An equipment tray travels on top of a beam and tows an energy chain that lies behind and below the deck. A horizontal arm reaches out over the deck's edge; this part goes from there down to the chain.

- Above: the underside of the arm, a 40 mm square steel tube.
- Below: a steel plate of 80 x 190 mm, 8 mm thick, whose top lies 238 mm under the arm. Two M6 screw heads stand on it, 80 mm each side of its middle, and must stay within reach.
- The deck's edge passes 100 mm from the part's centre line.
- Load: 300 N sideways at the lower end, reversing with each pass.
- 20 a year.

A reversing side load at the end of a short lever asks for a section that is equally stiff both ways and easy to weld at both ends. Square tube of 40 x 40 x 3 mm is that, and it matches the arm above, so their faces line up for the weld.

It is sawn square to 238 mm, the distance between arm and plate, with no other work. At the upper weld, 300 N x 238 mm on a section of 4,660 mm³ gives 15 N/mm², low enough for a weld that sees every pass.

Its half width of 20 mm leaves 80 mm to the deck's edge and 60 mm to the centre of each M6 screw, so a key fits over both. S235 welds to its neighbours without preheating, and the whole arm is painted in one go.

The model, in FreeCAD:

```python
"""Tow arm drop."""

import FreeCAD as App
import Part
from FreeCAD import Vector

RAILING = 40
RAILING_WALL = 3
CROSS_TRAY = (220, 70, 3)
CROSS_TRAY_Z = 3295
CARRIAGE_Z = (3210, 3890)
TOW_T = 8
TRAY_T = 6
TRAY_Z = CARRIAGE_Z[1] + TOW_T
TRAY_TOP = TRAY_Z + TRAY_T
CHAIN_SHOE_T = 8
CHAIN_END_T = 10
CROSS_CHAIN = dict(w=190, h=50, r=175, fixed=1800, moving=1800)


def rounded_bar(w, h, radius, length):
    """Solid bar along z, from 0, with its long edges rounded."""
    bar = Part.makeBox(w, h, length, Vector(-w / 2, -h / 2, 0))
    edges = [e for e in bar.Edges if e.BoundBox.ZLength > length / 2]
    return bar.makeFillet(radius, edges)


def box_tube(w, h, wall, length, radius=None):
    """Hollow section along z, from 0."""
    radius = radius or 2 * wall
    outer = rounded_bar(w, h, radius, length)
    inner = rounded_bar(w - 2 * wall, h - 2 * wall, radius - wall, length)
    return outer.cut(inner)


CROSS_CHAIN_Z = CROSS_TRAY_Z + CROSS_TRAY[2] + CROSS_CHAIN["r"]
SHOE_Z = CROSS_CHAIN_Z + CROSS_CHAIN["r"] + CHAIN_END_T
length = TRAY_TOP - SHOE_Z - CHAIN_SHOE_T
wall = RAILING_WALL

result = box_tube(RAILING, RAILING, wall, length)
Part.show(result)
```
